- One of six claws that draw an HSK-F63 holder into a spindle shaft. Positions count from the shaft's face.
- Holder: 26 mm mouth; behind it a 30° shoulder, 29 mm across at 14.13 mm.
- Shaft: 30 mm bore with a 35 mm groove from 46 to 52 mm. The claw hangs on its front flank and rocks 5° inward there to release.
- Clamping cone: 10° wedge, 20.3 mm across at its rear end, 11 mm, with a tool held; 13.7 mm neck; a 16 mm collar lies inside the groove throughout its travel.
- Spacer at 52 mm: a lug 3 mm wide and 2.2 mm high places each claw.
- A garter spring of 1.6 mm coil at 32 mm pulls the claws in.
- Load: 11.4 kN / 6 = 1.9 kN each. Length errors shift the drawbar at least tenfold.
- Greased with paste, among fine dust. With the cone off, claws must come out forward.
- 1,800 a year.

The six claws must share 11.4 kN evenly, so all six are cut from one turned ring. S7 tool steel, hardened to 56 HRC, takes the shock of tool changes. Claw, pad and hook are ground in one holding, hook to claw within ±0.02 mm, before the ring is parted.

On a holder each claw leans in 1°. The pad is therefore cut at 11° and the hook at 1°, so that both then lie flat. The hook overlaps the shaft's bore by 2.4 mm, and the 16.1 mm heel bore rests round the cone's collar, so the hook cannot slip out.

Rocking 5° takes the claw's crest in by 32 × sin 5° = 2.8 mm. The 3.6 mm slits allow that. Flats trim the claw's corners, which would otherwise stand at 13.1 mm radius in a 13 mm mouth.

The thinnest necks total 142 mm², so plain tension is about 80 MPa; bending adds to it. A 3.2 mm keyway takes the lug, and a shallow round groove the garter spring.

CAD program (CadQuery, mm):

```python
"""Gripper segment."""

from math import cos, radians, sin, tan
import cadquery as cq

CLAW_Z = 7
GARTER_Z = 32
HOOK_Z = 46
HOOK_L = 6
SEGMENTS = 6
SEGMENT_GAP = 3.6
SEGMENT_D = 28.8
HOOK_D = 34.8
GARTER_D = 26.4
PAD_D = 21
PAD_Z = 12
WEDGE = 10
COLLAR_D = 16
LUG_W = 3
LUG_H = 2.2

HEEL_Z = HOOK_Z + HOOK_L
CLAW_FLATS, CLAW_END, GARTER_ROUND, HOOK_ROUND = 29.5, 16, 2.5, 0.5  # the flats take off the corners that would jam in a shank's mouth
SEGMENT_END, KEYWAY_W, KEYWAY_Z = HEEL_Z - 0.25, LUG_W + 0.2, HEEL_Z - LUG_H - 1
HEEL_BORE, HEEL_END = COLLAR_D + 0.1, HEEL_Z - 1.1

claw, neck, crest, bore, toe = 31.2, 26, 13.75, 18.6, CLAW_Z + 1.5
tilt = 1  # on a tool it leans in so far, and pad and hook lie flat

# corners as (diameter, z), front to rear
outside = [(28, CLAW_Z), (claw, CLAW_Z + 3), (claw, crest), (neck, crest + (claw - neck) / 2 * tan(radians(30))),
           (neck, 26), (SEGMENT_D, 29), (SEGMENT_D, HOOK_Z), (HOOK_D, HOOK_Z + (HOOK_D - SEGMENT_D) / 2 * tan(radians(tilt))),
           (HOOK_D - 1.2, SEGMENT_END)]
inside = [(24, CLAW_Z), (PAD_D + 2 * (PAD_Z - toe) * tan(radians(WEDGE + tilt)), toe), (PAD_D, PAD_Z), (PAD_D, 14.5), (bore, 18),
          (bore, HOOK_Z - 3), (HEEL_BORE, HOOK_Z), (HEEL_BORE, HEEL_END), (HOOK_D - 2, SEGMENT_END)]
corners = [(d / 2, z) for d, z in outside + inside[::-1]]
section = cq.Sketch().polygon(corners + corners[:1]).vertices(">X").chamfer(0.3).reset()

segment = (
    cq.Workplane("XZ")
    .placeSketch(section)
    .revolve(360, (0, 0, 0), (0, 1, 0))
    .edges("%CIRCLE")
    .filter(lambda e: abs(e.radius() - SEGMENT_D / 2) < 1e-3 and abs(e.Center().z - HOOK_Z) < 1e-3)
    .fillet(HOOK_ROUND)
)

garter = (
    cq.Workplane("XZ")
    .moveTo(GARTER_D / 2 + GARTER_ROUND, GARTER_Z)
    .circle(GARTER_ROUND)
    .revolve(360, (0, 0, 0), (0, 1, 0))
)

half = radians(180 / SEGMENTS)
flats = cq.Workplane("XY").circle(HOOK_D).polygon(SEGMENTS, CLAW_FLATS / cos(half)).extrude(CLAW_END)

# one segment's share of the ring, half a gap in from each side
apex = SEGMENT_GAP / 2 / sin(half)
share = (
    cq.Workplane("XY")
    .polyline([
        (apex, 0),
        (apex + HOOK_D * cos(half), -HOOK_D * sin(half)),
        (apex + HOOK_D * cos(half), HOOK_D * sin(half)),
    ])
    .close()
    .extrude(HEEL_Z)
)

keyway = cq.Workplane("XY", origin=(0, 0, KEYWAY_Z)).rect(2 * HOOK_D, KEYWAY_W).extrude(HOOK_L)

result = segment.cut(garter).cut(flats).intersect(share).cut(keyway)
```
